A precision balance holds its lever level with a coil in a magnet's field. We need the piece that hangs the coil from the lever. Datum: the lever's underside, z = 0, upward, on the coil's axis, in mm.

The lever is 4 thick there, with a 6 mm reamed hole. An M3 screw comes down through it and ends at z −2.5.

The coil is self-supporting, 24.44 inside, 27 outside and 6 high, and belongs at z −11.5 to −5.5. It hangs between a steel pole, 22 across with its top at z −6, and a steel pot with a bore of 27.8. Nothing may touch as the lever swings, by less than 0.3 here. The pot's floor is at z −18.5.

The coil pushes with up to about 0.25 N either way and gives off a few hundredths of a watt. The piece must not be drawn by the magnet, and should add little weight to the lever. Temperature: 5 to 40 °C. Yearly number: 3,000.

A thin cup, open downward, lets the pole stand inside the coil. It is turned from aluminium 6061-T6, which the magnet doesn't attract, which leads the coil's heat away and which weighs only about 5 g here. As a closed conducting ring in the field, it also damps the lever's swing.

The outside is 24.4 mm, so the coil slides on with 0.02 mm all round for glue. The bore is 23 mm, which leaves 0.5 mm to the pole and a wall of 0.7 mm. That is plenty for 0.25 N.

The cup is 12 mm long, so the coil sits 0.5 mm above its lower edge. The roof is 3 mm thick and stays 3 mm above the pole.

On top, a spigot of 5.97 mm fits the lever's 6 mm hole and centres the coil, since a loose screw hole could let it rub in the pot. It is 3 mm high, 1 mm short of the lever's thickness, so the screw pulls the cup's shoulder tight. The M3 thread runs through spigot and roof, and the screw grips over 5.5 mm.

The part in OpenSCAD (millimetres):

```openscad
// Coil former, open end down. Here z = 0 is the cup's lower edge;
// the lever's underside, the brief's datum, is at z = 12.

$fn = 96;

eps = 0.01;

FORMER_D = 24.4;
FORMER_BORE = 23;
FORMER_H = 12;
FORMER_TOP = 3;
SPIGOT_D = 6;
SPIGOT_H = 3;
SPIGOT_PLAY = 0.03;
TAP_D = 3;

difference() {
    union() {
        cylinder(d = FORMER_D, h = FORMER_H);
        cylinder(d = SPIGOT_D - SPIGOT_PLAY, h = FORMER_H + SPIGOT_H);
    }
    translate([0, 0, -eps])
        cylinder(d = FORMER_BORE, h = FORMER_H - FORMER_TOP + eps);
    // Tapped hole, through the spigot and the top
    translate([0, 0, FORMER_H - FORMER_TOP - eps])
        cylinder(d = TAP_D, h = FORMER_TOP + SPIGOT_H + 2 * eps);
}
```
